A service robot's battery must stay put over door sills, yet slide out backward without this part being removed. Design the piece that holds it down.
- Battery: 150 mm wide, 86 mm high, 280 mm long, 6.3 kg, edges rounded 4 mm. It stands on a flat steel floor, the datum for heights.
- A soft foam pad, 134 x 32 x 3 mm, is stuck to this part over the battery. It should be squeezed to 2.2 mm, where it presses with about 45 N.
- Four M5 threads lie in the plate below that floor, at 96 mm to each side of the battery's middle, in pairs 18 mm apart lengthwise.
- Dry indoor air; no visible surface.
- Yearly need: 200.

A hat-shaped bridge in 2 mm galvanised sheet does this with one laser cut and four bends, and needs no coating afterwards.

It is 36 mm wide, enough to back the 32 mm pad. Its legs stand 150.6 mm apart inside, so the battery has 0.3 mm on each side and is guided as it slides. The underside of the top is 88.2 mm above the floor: 86 for the battery and 2.2 for the squeezed foam. The inside bends have a 2 mm radius, which stays clear of the battery's 4 mm edges.

The foam's 45 N spread over the top bends it by 45 x 152.6 / 8 = 858 N mm. On a section of 36 x 2 mm that is 36 MPa, low for mild steel.

Each foot turns outward and has two 5.5 mm holes, so all four screws are driven straight from above, beside the battery.

The model, in FreeCAD:

```python
"""Battery strap."""

import FreeCAD as App
import Part
from FreeCAD import Vector

SHEET = 2
CLEAR = {3: 3.4, 4: 4.5, 5: 5.5, 6: 6.6, 8: 9}  # ISO 273 medium
BATTERY_W = 150
BATTERY_H = 86
STRAP_W = 36
STRAP_X = 96
STRAP_PITCH = 18
PAD_FITTED = 2.2


def grid(pitch_x, pitch_y, at=(0, 0)):
    """The corners of a rectangle; with one pitch 0, the ends of a line."""
    return sorted({(at[0] + i * pitch_x / 2, at[1] + j * pitch_y / 2) for i in (-1, 1) for j in (-1, 1)})


def bends(shape, x, z):
    """The edges across the strap at height z, at x on either side of the middle."""
    found = []
    for edge in shape.Edges:
        c = edge.CenterOfMass
        if abs(c.y) < 1e-4 and abs(abs(c.x) - x) < 1e-4 and abs(c.z - z) < 1e-4:
            found.append(edge)
    return found


# Middle line of the sheet
leg, mid, top = BATTERY_W / 2 + 0.3 + SHEET / 2, SHEET / 2, BATTERY_H + PAD_FITTED + SHEET / 2
end = STRAP_X + 10
half = SHEET / 2

under = [
    (-end, mid - half),
    (-leg + half, mid - half),
    (-leg + half, top - half),
    (leg - half, top - half),
    (leg - half, mid - half),
    (end, mid - half),
]
over = [
    (end, mid + half),
    (leg + half, mid + half),
    (leg + half, top + half),
    (-leg - half, top + half),
    (-leg - half, mid + half),
    (-end, mid + half),
]
points = [Vector(x, -STRAP_W / 2, z) for x, z in under + over]
section = Part.Face(Part.makePolygon(points + points[:1]))
strap = section.extrude(Vector(0, STRAP_W, 0))

# Bent with an inside radius of one thickness
strap = strap.makeFillet(2 * SHEET, bends(strap, leg - half, mid - half) + bends(strap, leg + half, top + half))
strap = strap.makeFillet(SHEET, bends(strap, leg + half, mid + half) + bends(strap, leg - half, top - half))

for x, y in grid(2 * STRAP_X, STRAP_PITCH):
    strap = strap.cut(Part.makeCylinder(CLEAR[5] / 2, SHEET + 2, Vector(x, y, -1)))

result = strap
Part.show(result)
```
